- Where a flat lead leaves a small servo's metal housing, this part keeps dust out and stops the lead bending sharply at the wall.
- Lead: three round cores of 1.7 mm side by side, joined by webs 0.8 mm thick.
- Datum: the wall's outer face, on the lead's axis.
- Wall with a notch 3.2 mm high, open at the bottom until a flat cover closes it. Notch and pocket are cast with 4° of draft: the notch is 6.9 mm wide at the top and 7.35 mm at the bottom, and the wall beside it 1.2 mm thick at the top and 1 mm at the bottom.
- Behind the wall: a pocket 10 mm wide and 4 mm long.
- Outside: up to 7 mm from the wall.
- The lead is tugged and flexed when the servo is fitted, at 0 to 40 °C.
- Yearly need: 20,000.

Sealing and bending relief both call for a soft piece, so it is moulded in TPE, parted at half height, with a slide that forms the lead's passage.

The neck is 7.3 × 3.6 mm, 0.4 mm higher than the notch and 0.4 mm wider than its top. At the bottom the notch is 0.05 mm wider than the neck, but there the squeeze closes the sides: a section of 26.3 mm² is pressed into 22.8 mm² and swells against them. Closing the cover presses it onto the lead, which seals and grips without glue. A flange 8.4 mm wide and 1 mm thick sits behind the wall and a 1.3 mm collar in front, so a tug either way meets a step of 0.55 mm at each side. The steps are only at the sides; top and bottom run through level, and the boot slides in from the open side of the notch.

Outside, the tail tapers from 7.4 × 3.1 to 7 × 2.9 mm and ends 5.4 mm from the wall. The passage follows the three cores, so no gap stays open between them.

CAD program (FreeCAD, mm):

```python
"""Lead boot. Along x, with the case's outer face at x = 0."""

import math

import FreeCAD as App
import Part
from FreeCAD import Vector

CORE_D = 1.7
CORE_WEB = 0.8  # where two cores meet
BOOT_H = 3.6
BOOT_W = 8.4
BOOT_NECK_W = 7.3
BOOT_R = 0.6
BOOT_COLLAR_L = 1.3
BOOT_L = 5.4  # outside the wall
BOOT_ROOT, BOOT_TIP = (7.4, 3.1), (7, 2.9)  # the tail's width and height
BOOT_WALL = 1.2  # the case's wall in the boot's groove
BOOT_FLANGE_L = 1


def lead_outline(x):
    """The three cores of the flat lead."""
    r, h = CORE_D / 2, CORE_WEB / 2
    d = math.sqrt(r**2 - h**2)  # from a core's centre to the web's corner
    right = [Vector(x, CORE_D - d, -h), Vector(x, CORE_D + r, 0), Vector(x, CORE_D - d, h)]
    top = [Vector(x, d, h), Vector(x, 0, r), Vector(x, -d, h)]
    left = [Vector(x, d - CORE_D, h), Vector(x, -CORE_D - r, 0), Vector(x, d - CORE_D, -h)]
    bottom = [Vector(x, -d, -h), Vector(x, 0, -r), Vector(x, d, -h)]
    return arcs_and_lines([right, top, left, bottom])


def rounded_rectangle(x, width, height, r):
    """A rectangle with round corners, across the x axis."""
    a, b = width / 2 - r, height / 2 - r
    arcs = []
    for i, (y, z) in enumerate(((a, b), (-a, b), (-a, -b), (a, -b))):
        angles = [math.radians(90 * i + turn) for turn in (0, 45, 90)]
        arcs.append([Vector(x, y + r * math.cos(t), z + r * math.sin(t)) for t in angles])
    return arcs_and_lines(arcs)


def arcs_and_lines(arcs):
    """A closed wire of three-point arcs, with a line from each to the next."""
    edges = []
    for i, arc in enumerate(arcs):
        following = arcs[(i + 1) % len(arcs)]
        edges.append(Part.Arc(*arc).toShape())
        edges.append(Part.LineSegment(arc[2], following[0]).toShape())
    return Part.Wire(edges)


flange_x = -BOOT_WALL - BOOT_FLANGE_L
flange, collar = [
    Part.Face(rounded_rectangle(x, BOOT_W, BOOT_H, BOOT_R)).extrude(Vector(length, 0, 0))
    for x, length in ((flange_x, BOOT_FLANGE_L), (0, BOOT_COLLAR_L))
]
neck = Part.makeBox(
    BOOT_WALL, BOOT_NECK_W, BOOT_H, Vector(-BOOT_WALL, -BOOT_NECK_W / 2, -BOOT_H / 2)
)
tail = Part.makeLoft(
    [
        rounded_rectangle(x, *size, BOOT_R)
        for x, size in ((BOOT_COLLAR_L, BOOT_ROOT), (BOOT_L, BOOT_TIP))
    ],
    True,
    True,
)
boot = flange.multiFuse([neck, collar, tail]).removeSplitter()
tip_edges = [e for e in boot.Edges if all(abs(v.X - BOOT_L) < 1e-4 for v in e.Vertexes)]
boot = boot.makeFillet(0.3, tip_edges)
lead = Part.Face(lead_outline(flange_x)).extrude(Vector(BOOT_L - flange_x, 0, 0))

result = boot.cut(lead)
Part.show(result)
```
